Between the two meters of an outdoor wall box lies the supply's cable compartment. Its front needs a removable, rainproof closure that can be sealed; 20,000 a year.

Take the compartment's centre line as x 0, the box's underside as y 0 and the closure's inner face as z 0, forward positive. Vertical gutters, 16 wide inside, are centred at x ±130, with their floor at z -21.5. Below each, the box's floor has a notch 9 wide, open to the front and reaching back to z -11. The neighbouring covers begin at x ±131 and come off separately. The roof's lip ends at y 341, with its inner face at z 2.5 and the roof's underside at y 354.5. A hasp 32 wide projects at x 0, its top at y 1.5. The latch turns on a 4 mm rivet at x 33, y 5. The foot swings forward before the closure is lifted away. It carries no load but handling.

With no load to carry, this is a plain panel of 1.5 mm galvanised steel, stamped in a progressive die and powder coated.

It is 258.5 mm wide, so its edges are at x ±129.25. That leaves 1.75 mm to each neighbour, enough to take either cover off alone. Side flanges 10 mm deep stiffen the panel and reach into the gutters, so water that enters the gap drips there. They end 13 mm short of the gutter's floor.

The panel runs from y -1 to 345.5. Its top stands 4.5 mm behind the roof's lip, which holds it once the foot is latched. A notch 34 mm wide and 3 mm high lets the foot pass over the hasp, with 1 mm at each side. The latch's rivet goes through a 4.1 mm hole.

CAD program (CadQuery, mm):

```python
"""Wireway cover."""

import cadquery as cq

HEIGHT = 356
T, R = 1.5, 1.5  # 16 gauge sheet and its inside bend radius
SKIRT = 15
HASP_W = 32
WIREWAY_W = 258.5
TUCK = 4.5  # the cover's top stands this far up behind the roof's lip
COVER_FOOT, COVER_TOP, COVER_FLANGE, NOTCH_W, NOTCH_H = -1, HEIGHT - SKIRT + TUCK, 10, HASP_W + 2, 3
PIVOT_X, PIVOT_Y, RIVET_HOLE = 33, 5, 4.1


def block(width, height, r):
    """A block as long as the cover, standing on the flanges' edges, its long top edges rounded."""
    return (
        cq.Workplane("XY", origin=(0, COVER_FOOT, T - COVER_FLANGE))
        .box(width, COVER_TOP - COVER_FOOT, height, centered=(True, False, False))
        .edges("|Y and >Z")
        .fillet(r)
    )


width = WIREWAY_W

panel = block(width, COVER_FLANGE, R + T).cut(block(width - 2 * T, COVER_FLANGE - T, R))

notch = cq.Workplane("XY", origin=(0, COVER_FOOT, 0)).box(NOTCH_W, 2 * NOTCH_H, 2 * T)
panel = panel.cut(notch)

panel = (
    panel.copyWorkplane(cq.Workplane("XY", origin=(0, 0, T)))
    .pushPoints([(PIVOT_X, PIVOT_Y)])
    .hole(RIVET_HOLE)
)

result = panel
```
